This is the hidden skeleton of a serving robot's left arm, which never moves. Origin: the midpoint of the crosswise shoulder bar.

- Shoulder bar: 22.5 mm bore, open to 95 mm left of the origin, slit so that bolts can close it. Two upright M6 bolts cross it at 18 and 40 mm. The right arm fills the other half.
- Arm plane: 217 mm to the left. From bar height the arm slopes down, 41° forward of plumb, then runs level 127.7 mm below the bar.
- Hand: two upright M5 screws, 431 and 481 mm forward.
- Plastic covers slide on over the tube from the hand end. The tightest of those that go round the bends passes a 25.6 mm straight rod. The hand goes on last, over the straight end only; its holes for the tube are 22.7 mm.

In the worst case all 100 N of the tray's load rests on this arm, 368 mm forward. Spilt drinks may reach it. 120 a year.

One continuous tube avoids any joint at shoulder or elbow. I bend it from mild steel, drill it and zinc-plate it.

The outside is 22.225 mm: a sliding fit in the 22.5 mm bar that the bolts can close, and slim enough for the covers. The two bends, 90° and 49°, share a 44.45 mm radius, twice the diameter, so one bending tool makes both.

The load gives 100 N x 368 mm = 37 N m. With a 3 mm wall, the slope below the shoulder sees 37,000 / 772 = 48 MPa. Inside the bar the same moment becomes twist, 24 MPa. Even if the bolt holes raise that fourfold, it stays below 100 MPa.

Two 6.4 mm holes take the shoulder bolts, which also stop the tube turning. Two 5.5 mm holes take the hand's screws. The tube starts 3 mm from the middle, leaving room for the other arm, and ends 16 mm past the last hole.

The part in CadQuery (millimetres):

```python
"""Left arm tube, placed as in the robot: x points left, y to the rear, z up from the floor. The shoulder bar's midpoint is at (0, 5, 995)."""

import math
import cadquery as cq

CLEAR = {3: 3.4, 4: 4.5, 5: 5.5, 6: 6.6, 8: 9}
LEAD_IN = 0.5
ARM_X = 217
SHOULDER_Y = 5
SHOULDER_Z = 995
ARM_LEAN = 41
FORE_D = 44.45
HAND_Y = -468
HAND_SCREWS = (-8, 42)
HAND_TUBE_END = -24
TRAY_Z = 895
BUFFER_T = 6
FORE_Z = TRAY_Z - BUFFER_T + 0.5 - FORE_D / 2  # height of the level run; rubber buffers between the forearm's cover and the tray are squeezed by 0.5
ARM_WAY = cq.Vector(0, -math.sin(math.radians(ARM_LEAN)), -math.cos(math.radians(ARM_LEAN)))
ARM_CORNER = (FORE_Z - SHOULDER_Z) / ARM_WAY.z  # from the shoulder to where the tube turns level
ARM_BOLTS = (18, 40)
ARM_BOLT_HOLE = 6.4
TUBE_D, TUBE_WALL, TUBE_BEND, TUBE_START = 22.225, 3, 44.45, 3


def bore(plane, d, depth):
    """The room of a hole along a plane's normal, reaching as far to either side."""
    return cq.Workplane(plane).circle(d / 2).extrude(depth, both=True)


def arm_tube_holes(side):
    """Middle and size of each upright hole."""
    return [((side * x, SHOULDER_Y, SHOULDER_Z), ARM_BOLT_HOLE) for x in ARM_BOLTS] + [((side * ARM_X, HAND_Y + y, FORE_Z), CLEAR[5]) for y in HAND_SCREWS]


def make_left_arm_tube():
    shoulder = cq.Vector(ARM_X, SHOULDER_Y, SHOULDER_Z)
    start = cq.Vector(TUBE_START, SHOULDER_Y, SHOULDER_Z)
    end = cq.Vector(ARM_X, HAND_Y + HAND_TUBE_END, FORE_Z)
    path = cq.Wire.makePolygon([start, shoulder, shoulder + ARM_WAY * ARM_CORNER, end]).fillet(TUBE_BEND)
    arm = (
        cq.Workplane("YZ", origin=start.toTuple())
        .circle(TUBE_D / 2)
        .circle(TUBE_D / 2 - TUBE_WALL)
        .sweep(path)
        .faces("%PLANE")
        .edges(cq.selectors.RadiusNthSelector(-1))
        .chamfer(LEAD_IN)
    )
    for at, d in arm_tube_holes(1):
        arm = arm.cut(bore(cq.Plane.XY(origin=at), d, TUBE_D))
    return arm


result = make_left_arm_tube()
```
